Four identical wheels go on a toy car of about 100 g, at 400,000 a year. Use the wheel's mid-plane as datum, outward positive.

The axle's centre is 27 mm above the floor. The axle is 2 mm steel and ends at +5.4 mm; its last 4 mm are knurled, 1.9 mm over the crests. The chassis bearing's outer face is at −15.8 mm, and the wheel itself must keep the axle from wandering sideways, with about 0.4 mm of play at each wheel. On the front axle a drink can passes inside the wheel, so the rim may not reach beyond −9 mm. Outward there is room to +18 mm.

A child pushes the wheel on by hand, with at most 60 N, and it must then run true and drive with up to 8 mN m. Someone leaning on the car puts 5.3 N on it. It rolls on floors and paving.

The axle height sets the diameter at 54 mm. The wheel is moulded in ABS as a thin dished shell, about 1.4 mm thick, with a 4.8 mm rim and a narrow raised tread.

A 5.4 mm sleeve runs inward to −15.4 mm. It stops 0.4 mm short of the bearing, so no washers are needed. A raised cap covers the axle end, with two crossed ribs inside.

Running true and gripping are kept apart. A 2.05 mm bore guides the plain axle over nearly 7 mm. Only at the bottom do three ribs, 0.3 mm wide and 2.8 mm long, crush on the knurl by 0.08 mm on the diameter. I estimate a push of about 50 N, to be tested with children. A full press fit on the knurl would need far more.

The mould parts round the middle of the tread. The gate enters a small notch in the rim, so its scar never touches the floor.

The model, in build123d:

```python
"""Wheel."""

from math import hypot, radians, tan
from build123d import *

WALL = 1.4
RIB = 1.0
DRAFT = 1.0
FINE_DRAFT = 0.6  # crossed ribs and sleeve
LEAD_IN = 0.3
WHEEL_D = 54
RIM_W, RIM_D, TREAD_W = 4.8, 51.6, 1.8
RIM_NOTCH, RIM_NOTCH_DEPTH = 2, 1.3  # hides the gate
DISH_D, DISH_DEPTH = 26, 2.2
CAP_D, CAP_TOP = 14.4, 8.8
SLEEVE_D, SLEEVE_END = 5.4, 15.4
WHEEL_BORE_END, WHEEL_GUIDE_L, WHEEL_GUIDE_D, WHEEL_MOUTH_D = 5.4, 11, 2.05, 2.4  # a stepped blind bore guides the axle
WHEEL_RIBS, WHEEL_RIB_W, WHEEL_RIB_L, WHEEL_GRIP = 3, 0.3, 2.8, 0.08  # ribs at its bottom crush on the knurl: a push of 50 N
WHEEL_KNURL_D = 1.9
LOW = (Align.CENTER, Align.CENTER, Align.MIN)


def lean(height, angle=DRAFT):
    """How far a drafted wall leans in over a height."""
    return abs(height) * tan(radians(angle))


def block(x, y, z, r=0, angle=DRAFT):
    """A drafted block. It spans x and y at z[0] and narrows toward z[1]; r rounds its upright corners."""
    with BuildPart() as part:
        with BuildSketch(Plane((sum(x) / 2, sum(y) / 2, z[0]), x_dir=(1, 0, 0), z_dir=(0, 0, z[1] - z[0]))):
            if r:
                RectangleRounded(abs(x[1] - x[0]), abs(y[1] - y[0]), r)
            else:
                Rectangle(abs(x[1] - x[0]), abs(y[1] - y[0]))
        extrude(amount=abs(z[1] - z[0]))
        draft(part.faces().filter_by(lambda f: abs(f.normal_at().Z) < 0.5), Plane((0, 0, z[0]), z_dir=(0, 0, z[1] - z[0])), angle)
    return part.part


def post(d, z, at=(0, 0), angle=DRAFT):
    """A drafted round post, d across at z[0] and narrowing toward z[1]."""
    with BuildPart() as part:
        with Locations(Plane((*at, z[0]), x_dir=(1, 0, 0), z_dir=(0, 0, z[1] - z[0]))):
            Cone(d / 2, d / 2 - lean(z[1] - z[0], angle), abs(z[1] - z[0]), align=LOW)
    return part.part


def lead_in(d, z, way, at=(0, 0), size=LEAD_IN):
    """The chamfer at the mouth of a hole that opens toward way (1 up, -1 down)."""
    return post(d + 2 * size, (z, z - way * 1.5 * size), at, 45)


def rod(d, start, end):
    with BuildPart() as part:
        with Locations(Plane(start, z_dir=Vector(end) - Vector(start))):
            Cylinder(d / 2, (Vector(end) - Vector(start)).length, align=LOW)
    return part.part


def slab(points, y):
    """An outline of (x, z) points, extruded over the span y."""
    with BuildPart() as part:
        with BuildSketch(Plane.XZ.offset(-y[0])):
            Polygon(*points, align=None)
        extrude(amount=y[1] - y[0], dir=(0, 1, 0))
    return part.part


def across(width, centre=0):
    return centre - width / 2, centre + width / 2


face, tread, rim = RIM_W / 2, TREAD_W / 2, RIM_D / 2
dish, dish_r, cap_r, sleeve_r = face - DISH_DEPTH, DISH_D / 2, CAP_D / 2, SLEEVE_D / 2
back, roof = dish - WALL, CAP_TOP - WALL
rounded = [(cap_r - 0.15, CAP_TOP), (dish_r, face), (rim, face), (WHEEL_D / 2 - 0.02, tread), (WHEEL_D / 2 - 0.02, -tread),
           (rim, -face), (rim - WALL - 0.1, -face), (dish_r + WALL, back), (cap_r, dish), (dish_r - 0.1, dish)]
with BuildPart() as wheel:
    with BuildSketch(Plane.XZ) as section:
        Polygon((0, CAP_TOP), (cap_r - 0.15, CAP_TOP), (cap_r, dish), (dish_r - 0.1, dish), (dish_r, face), (rim, face), (rim + 0.05, tread),
                (WHEEL_D / 2 - 0.02, tread), (WHEEL_D / 2, 0), (WHEEL_D / 2 - 0.02, -tread), (rim + 0.05, -tread), (rim, -face), (rim - WALL - 0.1, -face),
                (rim - WALL - 0.2, face - WALL), (dish_r + WALL + 0.1, face - WALL), (dish_r + WALL, back), (cap_r - WALL, back),
                (cap_r - WALL - 0.15, roof), (sleeve_r + lean(roof + SLEEVE_END, FINE_DRAFT), roof), (sleeve_r, -SLEEVE_END), (0, -SLEEVE_END), align=None)
        fillet(section.vertices().filter_by(lambda v: any(hypot(v.X - r, v.Y - z) < 0.01 for r, z in rounded)), 0.5)
    revolve(axis=Axis.Z)
    with PolarLocations(0, 2, angular_range=180):
        add(block(across(CAP_D - WALL), across(RIB + 0.1), (roof + 0.5, back), angle=FINE_DRAFT))
    add(block((rim - 2 * WALL, rim + 0.5), across(RIM_NOTCH), (-face, RIM_NOTCH_DEPTH - face), angle=10), mode=Mode.SUBTRACT)
    add(rod(WHEEL_GUIDE_D, (0, 0, -SLEEVE_END), (0, 0, WHEEL_BORE_END)), mode=Mode.SUBTRACT)
    add(post(WHEEL_MOUTH_D, (-SLEEVE_END, WHEEL_BORE_END - WHEEL_GUIDE_L), angle=DRAFT), mode=Mode.SUBTRACT)
    add(lead_in(WHEEL_MOUTH_D, -SLEEVE_END, -1), mode=Mode.SUBTRACT)
    crest, foot, start = (WHEEL_KNURL_D - WHEEL_GRIP) / 2, WHEEL_GUIDE_D / 2 + 0.1, WHEEL_BORE_END - WHEEL_RIB_L
    with PolarLocations(0, WHEEL_RIBS):
        add(slab([(crest - 0.05, WHEEL_BORE_END), (crest - 0.05, start), (foot, start - 2 * LEAD_IN), (foot, WHEEL_BORE_END)], across(WHEEL_RIB_W)))
    add(rod(2 * crest, (0, 0, 0), (0, 0, WHEEL_BORE_END)), mode=Mode.SUBTRACT)

result = wheel.part
```
